The front brush of a cleaning robot throws dirty water back at the camera behind it. A hood has to stop that. Datum: the brush's axis at its middle; X forward, Y left, Z up; mm.

- Brush: 190 across. Its top runs backward, towards the camera.
- Camera lenses: 136 behind and 157 above the axis, within y ±48.
- Two carrying straps, 32 wide, at y ±134. Their outer face is level at z 104.5 from x −56 to 41. In front it falls at 39° for 59 mm; behind, it falls at 55° to a beam at x −109.
- M4 threads in each strap: at x −14 on the level part, and 32 down the front slope. The thread is 6 deep.
- People lean on it with a hand and wipe it down.
- 200 a year.

Water that leaves a turning brush flies off along a tangent. Drops that would hit the lenses leave about 22° ahead of the brush's top and run into the hood's level part. The hood also follows the straps down the whole 59 mm front slope, and its back flap runs 50 mm down the rear one.

At 300 mm wide it ends flush with the straps' outer edges and covers the camera's 96 mm with about 100 mm to spare on each side.

Two bends in 1.5 mm 304 sheet make the shape, with no tooling and no paint to chip. The bends stiffen it between the straps. The inside lies 9.5 mm over the bristles at the top and a little more on the slopes.

Four 4.5 mm holes match the straps. All outer edges are broken by 0.2 mm in polishing, since hands wipe along them.

CAD program (build123d, mm):

```python
"""Hood. The origin lies 269 mm behind the brush's axis, at the same height."""

import math
from itertools import pairwise
from build123d import *

BOTH = (-1, 1)
ON_BASE = (Align.CENTER, Align.CENTER, Align.MIN)
CLEAR = {3: 3.4, 4: 4.5, 5: 5.5, 6: 6.6, 8: 9, 10: 11}
BRACKET = 3
HOOD_BREAK = 0.2
HOOD_WIDTH = 300
HOOD_SHEET = 1.5
STRAP_U = 134
HOOD_UNDER, HOOD_X, HOOD_FRONT, HOOD_BACK = 104.5, (213, 310), (39, 59), (55, 50)  # a slope's angle and length
HOOD_SCREWS = (255, 32)  # along the top, down the front


def polar(r, degrees, centre=(0, 0)):
    return (centre[0] + r * math.cos(math.radians(degrees)), centre[1] + r * math.sin(math.radians(degrees)))


def outline(*points):
    """A polygon; a third number rounds that corner."""
    with BuildSketch() as sketch:
        Polygon(*[p[:2] for p in points], align=None)
        for x, y, radius in (p for p in points if len(p) > 2):
            fillet(sketch.vertices().sort_by_distance((x, y, 0))[0], radius)
    return sketch.sketch


def folded(path, thickness, radius=None):
    """Section of a folded sheet that lies to the left of path."""
    radius = radius or thickness
    ways = [(Vector(b) - Vector(a)).normalized() for a, b in pairwise(path)]
    right, left = [], []
    for point, a, b in zip(path, ways[:1] + ways, ways + ways[-1:]):
        other = Vector(point) + Vector(-a.Y - b.Y, a.X + b.X) * (thickness / (1 + a.dot(b)))
        turn = a.cross(b).Z
        radii = [(), ()] if abs(turn) < 1e-9 else [(radius + thickness * (turn > 0),), (radius + thickness * (turn < 0),)]
        right.append((*point, *radii[0]))
        left.append((other.X, other.Y, *radii[1]))
    return outline(*right, *reversed(left))


def prism(plane, section, start, end, mode=Mode.ADD):
    with BuildSketch(plane.offset(start)) as sketch:
        add(section)
    extrude(sketch.sketch, amount=end - start, dir=plane.z_dir, mode=mode)


def about(size, centre=0):
    return (centre - size / 2, centre + size / 2)


def boss(d, length, along, *points, mode=Mode.ADD):
    with Locations(*[Plane(p, z_dir=along) for p in points]):
        Cylinder(d / 2, length, align=ON_BASE, mode=mode)


def hole(d, depth, along, *points):
    boss(d, depth, along, *points, mode=Mode.SUBTRACT)


HOOD_KNEES = [(x, HOOD_UNDER) for x in HOOD_X]
HOOD_TIP = polar(HOOD_FRONT[1], -HOOD_FRONT[0], HOOD_KNEES[1])
HOOD_FIXINGS = [((HOOD_SCREWS[0], HOOD_UNDER), (0, 1)), (polar(HOOD_SCREWS[1], -HOOD_FRONT[0], HOOD_KNEES[1]), polar(1, 90 - HOOD_FRONT[0]))]  # point, way out


def hood_blank():
    with BuildPart() as hood:
        prism(Plane.XZ, folded([polar(-HOOD_BACK[1], HOOD_BACK[0], HOOD_KNEES[0]), *HOOD_KNEES, HOOD_TIP], HOOD_SHEET, 2 * BRACKET), *about(HOOD_WIDTH))
        for (x, z), (u, v) in HOOD_FIXINGS:
            hole(CLEAR[4], HOOD_SHEET, (u, 0, v), *[(x, s * STRAP_U, z) for s in BOTH])
    return hood.part


with BuildPart() as hood:
    add(hood_blank())
    sides = hood.faces().filter_by(Plane.XZ)
    ends = hood.faces().filter_by(lambda face: abs(face.area - HOOD_WIDTH * HOOD_SHEET) < 1)
    chamfer((sides + ends).edges(), HOOD_BREAK)  # the polisher takes these edges off

result = hood.part
```
